A dancing toy robot for ages 3 and up carries three AA cells upright in its back. This part closes their bay. Heights are from the bay's bottom wall, depths from the body's seam.

- It fills a recess 46.8 mm wide, from 1.3 mm below to 57.3 mm above the datum, and 1.6 mm deep.
- Its outside continues the curved back, which lies 34.6 to 37.5 mm deep at the middle. A belt 3.6 mm high and, from height 50 mm up, a yoke stand 0.7 mm proud of it and run on across the cover. The cells reach 31.1 mm.
- Below the recess, two notches 6.6 mm wide, 11 mm either side of the middle, open into a space 3 mm high under the 1.4 mm skin.
- Above it is a channel 8.8 mm wide, with its floor at 29 mm and a hole for a 2.2 mm tapping screw at height 63 mm. The hole's first 5 mm is 2.5 mm wide, so that the loosened thread turns free in it.
- A child can't open it without a tool, and nothing comes loose from it when it is opened.
- It holds 70 g of cells in drops from 850 mm.
- 200,000 a year.

The door must hold the cells in a fall, yet come off with one tool and no loose piece. One screw is enough if the other end hooks in.

It is moulded in ABS. The panel is 46.4 by 58.2 mm, which leaves 0.2 mm all round, and about 1.5 mm thick, or 2.2 mm at the belt and the yoke, following the back's curve. Two tabs, 6 mm wide, reach 1.5 mm under the skin below the recess.

At the top a lug 8.4 mm wide fills the channel and stands on its floor. A 5.2 mm well sinks the screw's head and leaves 1.5 mm of plastic under it. The hole there is 1.9 mm. A 2.2 mm thread is driven through it once; behind the thread the screw is waisted to 1.6 mm, so it turns free but can't fall out. That needs a special screw, but no extra retainer. The drop is still to be tested.

A solid lug would have 4.1 mm of ABS between the well and the panel, which is 2.2 mm thick at the yoke, and would leave a sink mark on the back. So the lug has a pocket there from the inside, 5.6 mm wide, that ends 1.4 mm under the outside. Its top follows the round of the well, so it is 1.3 mm high in the middle and 2.4 mm at the sides; this leaves walls of 1.4 mm round it.

The part in CadQuery (millimetres):

```python
"""Battery cover, in its place in the toy: z counts from the ground, so the bay's bottom wall lies at z = 75; y counts from the body's seam toward the back."""

import math
import cadquery as cq

WALL = 1.4
DRAFT = 0.8
RELIEF = 0.7  # raised armour panels
WELL = 5.2
WELL_FLOOR = 1.5
TORSO = [(52.3, 9, 8), (54.5, 16, 15), (58, 23.5, 24), (64, 31, 32), (72, 37, 36), (84, 40, 37.5),
         (94, 39.3, 36.5), (102, 36.3, 35.5), (111, 35.2, 34.6), (120, 37.3, 35), (128, 40, 35.5),
         (138, 40.2, 34.5), (145, 39.8, 31.5), (149, 38, 27.5), (151.5, 29, 23), (153.5, 19, 16)]  # height, half width, depth
FULLNESS = 2.7
BELT, BELT_R = [(8, 94), (44, 106)], 40
BELT_WIDTH = 3.6
YOKE_HALF, YOKE_Z = 25, 125
BAY_HALF = 22.1
BAY_BOTTOM = 75
BAY_TOP = 131
BAY_LEDGE = 1.1
COVER_SCREW_Z, COVER_SEAT, COVER_TONGUE, COVER_TAB_X, COVER_TAB = 138, 29, 8.4, 11, 6
CAPTIVE_HOLE = 1.9


def running(steps):
    """The running total of the steps, from 0."""
    run = [0]
    for step in steps:
        run.append(run[-1] + step)
    return run


def even(rows, count):
    """Rows at even steps, on curves that pass through the given ones and never overshoot them."""
    steps = [math.hypot(b[0] - a[0], max(abs(v - u) for u, v in zip(a[1:], b[1:]))) for a, b in zip(rows, rows[1:])]
    rates = [[(v - u) / h for u, v in zip(a, b)] for a, b, h in zip(rows, rows[1:], steps)]
    slopes = [rates[0], *([2 * p * q / (p + q) if p * q > 0 else 0 for p, q in zip(a, b)] for a, b in zip(rates, rates[1:])), rates[-1]]
    run, out = running(steps), []
    for i in range(count):
        s = i * run[-1] / (count - 1)
        k = min(sum(r <= s for r in run), len(steps)) - 1
        t, h = (s - run[k]) / steps[k], steps[k]
        out.append([(1 + 2 * t) * (1 - t) ** 2 * a + t * (1 - t) ** 2 * h * p + t * t * (3 - 2 * t) * b + t * t * (t - 1) * h * q
                    for a, b, p, q in zip(rows[k], rows[k + 1], slopes[k], slopes[k + 1])])
    return out


def read_off(curve, t):
    k = min(max(sum(u < t for u, _ in curve), 1), len(curve) - 1)
    (t0, v0), (t1, v1) = curve[k - 1], curve[k]
    return v0 + (v1 - v0) * (t - t0) / (t1 - t0)


def grown(rows, by):
    """The rows of a body whose surface lies so much further out."""
    fine = even(rows, 120)
    near = [(fine[max(k - 1, 0)], fine[min(k + 1, len(fine) - 1)]) for k in range(len(fine))]
    curves = []
    for i in (1, 2):
        angles = [math.atan2(b[i] - a[i], b[0] - a[0]) for a, b in near]
        curves.append(sorted((row[0] - by * math.sin(a), row[i] + by * math.cos(a)) for row, a in zip(fine, angles)))
    first, last = rows[0][0], rows[-1][0]
    places = [row[0] + by * (2 * (row[0] - first) / (last - first) - 1) for row in fine]
    return [(t, *(read_off(curve, t) for curve in curves)) for t in places]


def arch(half, depth):
    """Evenly spaced points (across, out) on half a section, and one more past each end; its sides lean in by 1.5 degrees."""
    turns = [k * math.pi / 300 for k in range(301)]
    fine = [complex(math.copysign(abs(math.cos(a)) ** (2 / FULLNESS), math.cos(a)) * half,
                    round(abs(math.sin(a)), 9) ** (2 / FULLNESS) * depth) for a in turns]
    run = running([abs(b - a) for a, b in zip(fine, fine[1:])])
    points = [fine[0]]
    for k in range(1, 14):
        s = run[-1] * k / 14
        i = sum(r <= s for r in run) - 1
        points.append(fine[i] + (fine[i + 1] - fine[i]) * (s - run[i]) / (run[i + 1] - run[i]))
    points.append(fine[-1])
    points = [points[1].conjugate(), *points, points[-2].conjugate()]
    return [(p.real * (1 - 0.026 * p.imag / half), p.imag) for p in points]


def torso(by=0.0):
    """The back of the torso, with its surface so much further out."""
    wires = []
    for z, half, depth in even(grown(TORSO, by), 34):
        points = [cq.Vector(u, w, z) for u, w in arch(half, depth)]
        wires.append(cq.Wire.assembleEdges([
            cq.Edge.makeSpline(points, parameters=list(range(len(points)))),
            cq.Edge.makeLine(points[-1], points[0]),
        ]))
    return cq.Workplane(obj=cq.Solid.makeLoft(wires))


# the back's skin, with its raised belt and yoke
upper = [*reversed(BELT), *((-x, z) for x, z in BELT)]
lower = [(x, z - BELT_WIDTH) for x, z in reversed(upper)]
band = (
    cq.Sketch()
    .polygon([*upper, *lower, upper[0]])
    .vertices(cq.selectors.BoxSelector((-10, 85, -1), (10, 97, 1)))
    .fillet(BELT_R)
)
belt = cq.Workplane("XZ").placeSketch(band).extrude(-45)
yoke = cq.Workplane(origin=(0, 0, YOKE_Z)).box(2 * YOKE_HALF, 45, 20, centered=(True, False, False))
raised = torso(RELIEF)
skin = torso().union(raised.intersect(belt)).union(raised.intersect(yoke))

# panel
bay = (
    cq.Workplane("XZ", origin=(0, 0, (BAY_BOTTOM + BAY_TOP) / 2))
    .rect(2 * (BAY_HALF + BAY_LEDGE), BAY_TOP - BAY_BOTTOM + 2 * BAY_LEDGE)
    .extrude(-45)
    .edges("|Y")
    .fillet(0.5 + BAY_LEDGE)
)
cover = skin.intersect(bay).cut(torso(-WALL - 0.1))

# the battery cover's lug, which takes its screw
tongue = (
    cq.Workplane("ZX", origin=(0, COVER_SEAT, COVER_SCREW_Z - 5))
    .slot2D(10 + COVER_TONGUE, COVER_TONGUE)
    .extrude(45 - COVER_SEAT, taper=-DRAFT)
    .intersect(
        cq.Workplane(origin=(0, 20, BAY_TOP + 0.3))
        .box(20, 25, 150 - BAY_TOP - 0.3, centered=(True, False, False))
    )
)
cover = cover.union(skin.intersect(tongue))

# tabs that hook under the skin
middle = torso(-WALL / 2)
for body, bottom in ((torso(-WALL - 0.3), BAY_BOTTOM - 2.8), (middle, BAY_BOTTOM - BAY_LEDGE)):
    for x in (COVER_TAB_X, -COVER_TAB_X):
        tab = (
            cq.Workplane(origin=(x, 31.6, bottom))
            .box(COVER_TAB, 45 - 31.6, BAY_BOTTOM + 1 - bottom, centered=(True, False, False))
        )
        cover = cover.union(body.intersect(tab))

# screw well and hole
well = (
    cq.Workplane("ZX", origin=(0, COVER_SEAT + WELL_FLOOR, COVER_SCREW_Z))
    .circle(WELL / 2)
    .extrude(45 - COVER_SEAT - WELL_FLOOR, taper=-DRAFT)
)
hole = cq.Workplane("ZX", origin=(0, 20, COVER_SCREW_Z)).circle(CAPTIVE_HOLE / 2).extrude(25)
cover = cover.cut(well).cut(hole)

# a pocket from the inside, between panel and well, keeps the lug from sinking
low = BAY_TOP + 0.3 + WALL
well_wall = (
    cq.Workplane("ZX", origin=(0, COVER_SEAT - 1, COVER_SCREW_Z))
    .circle(WELL / 2 + WALL)
    .extrude(46 - COVER_SEAT, taper=-DRAFT)
)
pocket = (
    cq.Workplane("ZX", origin=(0, COVER_SEAT - 0.1, (low + COVER_SCREW_Z) / 2))
    .rect(COVER_SCREW_Z - low, COVER_TONGUE - 2 * WALL)
    .extrude(45 - COVER_SEAT + 0.1, taper=DRAFT)
    .intersect(middle)
    .cut(well_wall)  # leaves the well its wall
)
cover = cover.cut(pocket)

result = cover
```
